- Sits between two decks at one end of a folding drone. It stops two arms, open and folded, and guides the sprung pins that lock them open.
- Datum: middle of the face toward the hinges; x across, y away from the hinges, mm.
- Decks: faces 26 apart. M3 screws from both at x ±9 and ±28, y 8; 3 mm dowels through both at x ±14.5, y 16.
- Arm hinges: x ±44, y −20. Open arms land on the datum face around x ±21. Folded arms, 25 mm round, lie along y at x ±44.
- Lock pins at x ±21: head 5.95 mm, its back at y 5 when locked; spring 5.6 mm across and 13.5 long behind it; stem 3 mm, with a pull knob outside.
- Load: 140 N across each pin's tip.
- Rain and grit; 200 a year.

Each face of the block is a stop or a seat, so it is milled from solid 7075-T6: first from top and bottom, then from the inner face for the pins.

Its width follows from the folded arms. Their sides lie at 44 − 12.5 = 31.5 mm, so the block is 63 mm wide and its ends stop them. The far corners are rounded by 4 mm.

Its depth follows from the pins. Head and spring need a 6 mm bore 18.5 mm deep. A 2.5 mm floor behind takes the spring and passes the stem through a 3.3 mm hole, which makes 21 mm.

Two dowels fix its place in both decks, so the lock does not depend on screw clearance. They are gripped by holes reamed 0.02 mm under size. A pocket 10 mm wide and 18 mm deep lightens the middle, where nothing passes.

The model, in build123d:

```python
"""Lock block. Its face at y = 0 stops the open arms; its ends stop the folded ones."""

from build123d import *

DOWEL_D, DOWEL_PRESS = 3, 0.02  # ISO 2338 pins; the holes that grip them are reamed so much under
GAP = 26
BLOCK_Y, BLOCK_T, BLOCK_W, BLOCK_POCKET = 137, 21, 63, 18  # lock block: inner face, counted from the drone's middle and taken off again below; depth, width, depth of its pocket
BLOCK_SCREWS = [(x, BLOCK_Y + 8) for x in (-28, -9, 9, 28)]
BLOCK_DOWELS = [(x, BLOCK_Y + 16) for x in (-14.5, 14.5)]  # through both plates and the block
LOCK_X = 21
LOCK_D = 6
LOCK_STEM_HOLE = 3.3
LOCK_FLOOR = 2.5
PITCH = {2.5: 0.45, 3: 0.5, 4: 0.7}
DOWN = (Align.CENTER, Align.CENTER, Align.MAX)
Y = Vector(0, 1, 0)
Z = Vector(0, 0, 1)


def at(x, y, z, out=Z):
    """A place on a face; out points away from the material."""
    return Location(Plane((x, y, z), z_dir=out))


def bore(d, depth):
    Cylinder(d / 2, depth, align=DOWN, mode=Mode.SUBTRACT)


def tapped(d, depth):
    """A blind thread, with its core hole three pitches deeper."""
    bore(d, depth)
    bore(d - PITCH[d], depth + 3 * PITCH[d])


with BuildPart() as p:
    Box(BLOCK_W, BLOCK_T, GAP, align=(Align.CENTER, Align.MIN, Align.CENTER))
    fillet(p.edges().filter_by(Axis.Z).group_by(Axis.Y)[-1], 4)
    with BuildSketch(Plane.XZ):
        RectangleRounded(10, GAP - 6, 3.5)
    extrude(amount=-BLOCK_POCKET, mode=Mode.SUBTRACT)  # lightening pocket
    with Locations([at(side * LOCK_X, 0, 0, -Y) for side in (1, -1)]):
        bore(LOCK_D, BLOCK_T - LOCK_FLOOR)
        bore(LOCK_STEM_HOLE, BLOCK_T)
    with Locations([at(x, y - BLOCK_Y, side * GAP / 2, side * Z) for x, y in BLOCK_SCREWS for side in (1, -1)]):
        tapped(3, 7)
    with Locations([(x, y - BLOCK_Y, GAP / 2) for x, y in BLOCK_DOWELS]):
        bore(DOWEL_D - DOWEL_PRESS, GAP)

result = p.part
```
